This part carries a robot arm's foot 260 mm above a steel floor plate indoors; 200 are needed a year. Heights are from the plate's top, angles from x. The plate has six holes for M8 screws from below on a 110 mm circle from 0°, and three M10 anchors on a 68 mm circle from 90°, whose nuts are tightened by spanner with the arm in place. The foot, 128 mm across, has four 6.6 mm holes on a 110 mm circle from 45°, and a hole and a slot for 5 mm pins at (-10, -55) and (-10, 55), 4 mm deep. A flat cover, 56 x 102 mm with four 4.5 mm holes at 30 x 92 mm, centred 60 mm up at 90°, closes the spanner's access. A sudden stop brings 86 Nm of bending, under which the tool, 600 mm out, should move less than 0.1 mm.

The anchors sit inside the foot's outline, so the part has to be hollow. I turn it from thick 6061-T6 tube, 125 mm outside and 95 mm inside. The 15 mm wall puts both screw circles at its middle and leaves 3.5 mm on each side of an M8 thread; a 10 mm wall would leave 1 mm.

Stiffness follows easily. At 86 Nm the tube turns by 86,000 x 260 / (70,000 x 8.0 million) = 0.00004 rad, or 0.02 mm at 600 mm, before the opening is allowed for.

The bore leaves 13.5 mm from each anchor's axis to the wall. An opening of 44 x 80 mm with 8 mm corners lets the spanner in, but at the two far anchors its edges leave a handle only 28° of swing, and a ring spanner needs 30°. So the nuts take a socket and ratchet, with a universal joint between them to lean the ratchet clear of the wall. Round it a flat is milled 55 mm from the axis, 59 mm wide, so the cover seats fully. The M8 threads are 18 mm deep and the M6 threads 16 mm. The pin holes are blind, so the pins can't drop through.

The part in CadQuery (millimetres):

```python
"""Column. z = 0 is the floor plate's underside, 20 mm below its top."""

from math import radians, tan
import cadquery as cq

PITCH = {2: 0.4, 2.5: 0.45, 3: 0.5, 4: 0.7, 5: 0.8, 6: 1.0, 8: 1.25}  # ISO metric coarse
FLOOR_PLATE_THICK = 20
COLUMN_R, COLUMN_TOP = 62.5, 280
COLUMN_BORE, COLUMN_SCREWS = 95, 6  # M8 from under the plate
SERVICE_Z, SERVICE_FLAT, SERVICE_OPENING = 80, 55, (44, 80, 8)  # at the back of the column, for a spanner on the anchors' nuts
SERVICE_COVER = (56, 102, 4)
SERVICE_BOLTS = (30, 92)
FOOT_BOLTS_R = 55
FOOT_PINS = [(-10, -55), (-10, 55)]
FOOT_PIN_D = 5
FOOT_PIN_SUNK = 6.5


def drill_point(d):
    return d / 2 / tan(radians(70))


def blind_thread(d, depth):
    """Section of a blind tapped hole with its drilled run-out, down from z = 0."""
    core, bottom = (d - PITCH[d]) / 2, -depth - 3 * PITCH[d]
    return [(0, 0), (0, bottom - drill_point(2 * core)), (core, bottom), (core, -depth), (d / 2, -depth), (d / 2, 0)]


def tapped(d, depth):
    return cq.Workplane("XZ").polyline(blind_thread(d, depth)).close().revolve(360, (0, 0, 0), (0, 1, 0))


def make_column():
    column = (
        cq.Workplane("XY", origin=(0, 0, FLOOR_PLATE_THICK))
        .circle(COLUMN_R)
        .circle(COLUMN_BORE / 2)
        .extrude(COLUMN_TOP - FLOOR_PLATE_THICK)
    )

    top = cq.Workplane("XY", origin=(0, 0, COLUMN_TOP))
    foot_thread = tapped(6, 16).val()
    foot_bolts = top.polarArray(FOOT_BOLTS_R, 45, 360, 4).eachpoint(lambda loc: foot_thread.moved(loc), True)
    foot_pins = top.pushPoints(FOOT_PINS).circle(FOOT_PIN_D / 2).extrude(-(FOOT_PIN_SUNK + 1))

    column_thread = tapped(8, 18).rotate((0, 0, 0), (1, 0, 0), 180).val()
    column_bolts = (
        cq.Workplane("XY", origin=(0, 0, FLOOR_PLATE_THICK))
        .polarArray(FOOT_BOLTS_R, 0, 360, COLUMN_SCREWS)
        .eachpoint(lambda loc: column_thread.moved(loc), True)
    )

    # the service plane looks into the column
    service = cq.Workplane("XZ", origin=(0, SERVICE_FLAT, SERVICE_Z))
    flat = service.rect(COLUMN_R, SERVICE_COVER[1] + 2).extrude(-COLUMN_R)
    cover_bolts = service.rect(*SERVICE_BOLTS, forConstruction=True).vertices().circle(2).extrude(COLUMN_R / 2)
    length, width, corner = SERVICE_OPENING
    opening = service.rect(length, width).extrude(COLUMN_R / 2).edges("|Y").fillet(corner)

    return (
        column.cut(foot_bolts)
        .cut(foot_pins)
        .cut(column_bolts)
        .cut(flat)
        .cut(cover_bolts)
        .cut(opening)
    )


result = make_column()
```
